The top body section of a hanging electric gripper holds it on its machine and houses its electronics. Datum: centre of the lower seam, z up, y to the back.

- Below: 50 mm square tube with a 46.2 mm square register. Four M3 screws rise at x, y ±21.75 to z 14.
- A 19 mm motor at (−13.1, −13.1) crosses the seam; its sensor reaches z 16. A wiring guard fills x −9 to 17, y ±12.5, to z 18; its two screw heads, at (14.3, ±4.5), reach z 20.
- Five leads rise at y −18.5, x ±14.
- Power board: 44 mm wide, M2.5 posts at (±18.5, ±10), solder tails beneath, cooled through a 28 × 12 × 3.5 mm soft pad.
- Cover: 46.85 mm square, 2.5 thick, flush at z 73.5, M2.5 screws at ±19.8.
- Machine: M4 through-bolts at x ±20.5, z 23.5. Back: M4 at x ±14, z 23.5; 3 mm dowels at (±14, 11.5), (0, 17.5), (0, 29.5).
- Load 100 N axially, 0.5 N m. 1,000 a year.

One block has to join the body, the machine and the heat source, so I mill it from 6061-T6 bar and anodise it. Pockets come in from both ends and leave a web between them, with its top at z 32.5. The mounting bolts run through this web, and the board's heat flows into it.

The board rests on four ledges 2.8 mm above the web. They squeeze the 3.5 mm pad by a fifth, and the wells between them clear the solder tails. A 33 × 9 mm port in front lets the leads through.

The lower room is 19 mm deep, and 21.5 mm between the bolts, where the guard's screws stand highest. A full locating rim would hit the motor, which reaches 22.6 mm from the centre. Four tabs, 10 mm wide and 1.5 mm thick, locate the tube at the middle of its sides instead, with 0.15 mm play.

The board bay is 46 mm wide and leaves 2 mm walls. Its cut corners leave metal for the cover's screws.

CAD program (build123d, mm):

```python
"""Rear housing. Origin in the middle of its seam with the tube; levels named _Z count from the gripper's jaw faces, 104.5 below the seam."""

import math
from build123d import *

PITCH = {1.6: 0.35, 2: 0.4, 2.5: 0.45, 3: 0.5, 4: 0.7, 12: 1.5}
CLEARANCE = {1.6: 1.8, 2: 2.3, 2.5: 2.8, 3: 3.3, 4: 4.3}
COUNTERBORE = {1.6: 3.3, 2: 4.2, 3: 6, 4: 7.3}
LEAD_IN = 0.3
SLACK = 0.15
MODULE = 0.5
BODY, BODY_R = 50, 2
FRONT_Z = 29.5
REAR_Z = 104.5
TOP_Z = 178
REAR_L = TOP_Z - REAR_Z
TIE_PITCH, TIE_D = 43.5, 3  # four long screws from below draw the body together
TIE_L = 90
TIE_LEAD_DEPTH = 7.5
REGISTER = 46.2  # across the tube's register
BOLT_Z, BOLT_PITCH, BOLT_SINK = 128, 41, 4.2
TAB_W, TAB_T, TAB_H = 10, 1.5, 2.5
TAB_GAP = REGISTER - SLACK - 2 * TAB_T
ROOM_LEFT, ROOM_RIGHT, ROOM_FRONT, ROOM_BACK, ROOM_DEPTH = -12, 21.5, -21.5, 13.5, 19  # over the wiring guard
RELIEF_D, POCKET_R = 19.8, 5.5  # round the rotation motor's tail
VAULT_LEFT, VAULT_RIGHT, VAULT_DEPTH = -11, 16.5, 21.5  # between the bolts
PORT_W, PORT_FRONT, PORT_BACK, PORT_R = 33, -21, -12, 4.2  # the leads' way through the web, in front of the guard
WEB_TOP = 32.5  # the web takes the mounting bolts and the power board's heat
BAY_W, BAY_DIAGONAL = 46, 51  # the boards' bay
LEDGE_H, LEDGE_X, LEDGE_Y, WELL_L = 2.8, 15.8, 7, 45  # four ledges carry the power board, round a well for its pins
MOUNT_PITCH, MOUNT_ROWS, MOUNT_DEPTH = 28, 12, 7
BACK_DOWEL_PITCH = 12  # on the back face's centre line, above and below the bolts
DOWEL_DEPTH = 3.2
CAP_W, CAP_R, CAP_T, CAP_SCREW_PITCH = 47, 3.2, 2.5, 39.6
PLATE_T = 4
NOTCH_DEPTH = 3
TIE_Z = FRONT_Z - PLATE_T + NOTCH_DEPTH
SPINDLE_TEETH = 50
DRIVE_TEETH = 24
DRIVE_WAY = 225
CENTRES = MODULE * (SPINDLE_TEETH + DRIVE_TEETH) / 2
DRIVE_X, DRIVE_Y = CENTRES * math.cos(math.radians(DRIVE_WAY)), CENTRES * math.sin(math.radians(DRIVE_WAY))
BOARD_T = 1.6
POST_X = 18.5
POST_Y = 10
POST_STUD = 6
DOWN = (Align.CENTER, Align.CENTER, Align.MAX)
CUT = Mode.SUBTRACT


def corners(x, y=None):
    """The four corners of a pattern x by y."""
    return [(i * x / 2, j * (y or x) / 2) for i, j in ((1, 1), (-1, 1), (-1, -1), (1, -1))]


def facing(normal, *points):
    """Places for holes that start at these points, in a face that looks along normal."""
    return Locations(*[Plane(p, z_dir=normal) for p in points])


def at_level(z, points):
    return [(x, y, z) for x, y in points]


def hole(d, depth, lead=0):
    Cylinder(d / 2, depth, align=DOWN, mode=CUT)
    if lead:
        Cone(d / 2, d / 2 + lead, lead, align=DOWN, mode=CUT)


def core_depth(d, depth):
    """How deep the tap drill goes for a blind thread."""
    return round(depth + 1.5 * PITCH[d] + 0.1, 1)


def tapped(d, depth):
    hole(d, depth)
    hole(d - PITCH[d], core_depth(d, depth))


def dowel_hole(d, depth, play=0):
    """Reamed, with the drill's run-on under it."""
    hole(d + play, depth, LEAD_IN)
    hole(d - 0.2, depth + 0.6)


def counterbored(d, depth, sink):
    hole(CLEARANCE[d], depth)
    hole(COUNTERBORE[d], sink)


def rounded(width, front, back, radius):
    with BuildSketch() as shape:
        with Locations((0, (front + back) / 2)):
            RectangleRounded(width, back - front, radius)
    return shape.sketch


def panel(left, right, front, back, radius):
    return Pos(X=(left + right) / 2) * rounded(right - left, front, back, radius)


def square(width, radius):
    return rounded(width, -width / 2, width / 2, radius)


def octagon(width, diagonal, radius):
    with BuildSketch() as shape:
        Rectangle(width, width)
        Rectangle(diagonal, diagonal, rotation=45, mode=Mode.INTERSECT)
        fillet(shape.vertices(), radius)
    return shape.sketch


TIES = corners(TIE_PITCH)
TIE_THREAD = TIE_Z + TIE_L - REAR_Z + 0.8  # its end, from the seam
CAP_SCREW_THREAD = 6.3
BACK_DOWELS = [*[(s * MOUNT_PITCH / 2, BOLT_Z - MOUNT_ROWS) for s in (-1, 1)], *[(0, BOLT_Z + s * BACK_DOWEL_PITCH / 2) for s in (-1, 1)]]
POSTS, POST_THREAD = corners(2 * POST_X, 2 * POST_Y), POST_STUD - BOARD_T + 0.8


def motor_room():
    return panel(ROOM_LEFT, ROOM_RIGHT, ROOM_FRONT, ROOM_BACK, POCKET_R)


def tabs():
    with BuildSketch() as shape:
        with PolarLocations((TAB_GAP + TAB_T) / 2, 4):
            Rectangle(TAB_T, TAB_W)
    return shape.sketch


def vault():
    return panel(VAULT_LEFT, VAULT_RIGHT, ROOM_FRONT, ROOM_BACK, POCKET_R)


def port():
    return rounded(PORT_W, PORT_FRONT, PORT_BACK, PORT_R)


def wells():
    """The two arms of the cross between the ledges."""
    return rounded(2 * LEDGE_X, -WELL_L / 2, WELL_L / 2, POCKET_R), rounded(WELL_L, -LEDGE_Y, LEDGE_Y, PORT_R)


def bay():
    return octagon(BAY_W, BAY_DIAGONAL, POCKET_R)


bolts = BOLT_Z - REAR_Z
with BuildPart() as part:
    extrude(square(BODY, BODY_R), REAR_L)
    extrude(tabs(), -TAB_H)
    chamfer([e for e in part.edges().group_by(Axis.Z)[0] if e.length > 2 * TAB_T and math.hypot(e.center().X, e.center().Y) > (REGISTER - TAB_T) / 2], LEAD_IN)
    extrude(motor_room(), ROOM_DEPTH, mode=CUT)
    with facing((0, 0, -1), (DRIVE_X, DRIVE_Y, 0)):
        hole(RELIEF_D, ROOM_DEPTH)
    extrude(vault(), VAULT_DEPTH, mode=CUT)
    extrude(port(), WEB_TOP + LEDGE_H, mode=CUT)
    extrude(Pos(Z=REAR_L) * bay(), WEB_TOP + LEDGE_H - REAR_L, mode=CUT)
    for well in wells():
        extrude(Pos(Z=WEB_TOP) * well, LEDGE_H, mode=CUT)
    extrude(Pos(Z=REAR_L) * square(CAP_W, CAP_R), -CAP_T, mode=CUT)
    with facing((0, 0, -1), *at_level(0, TIES)):
        hole(CLEARANCE[TIE_D], TIE_LEAD_DEPTH, LEAD_IN)
        tapped(TIE_D, TIE_THREAD)
    with Locations(*at_level(WEB_TOP + LEDGE_H, POSTS)):
        tapped(2.5, POST_THREAD)
    with Locations(*at_level(REAR_L - CAP_T, corners(CAP_SCREW_PITCH))):
        tapped(2.5, CAP_SCREW_THREAD)
    with facing((0, -1, 0), *[(s * BOLT_PITCH / 2, -BODY / 2, bolts) for s in (-1, 1)]):
        counterbored(4, BODY, BOLT_SINK)
    with facing((0, 1, 0), *[(s * MOUNT_PITCH / 2, BODY / 2, bolts) for s in (-1, 1)]):
        tapped(4, MOUNT_DEPTH)
    with facing((0, 1, 0), *[(x, BODY / 2, z - REAR_Z) for x, z in BACK_DOWELS]):
        dowel_hole(3, DOWEL_DEPTH)

result = part.part
```
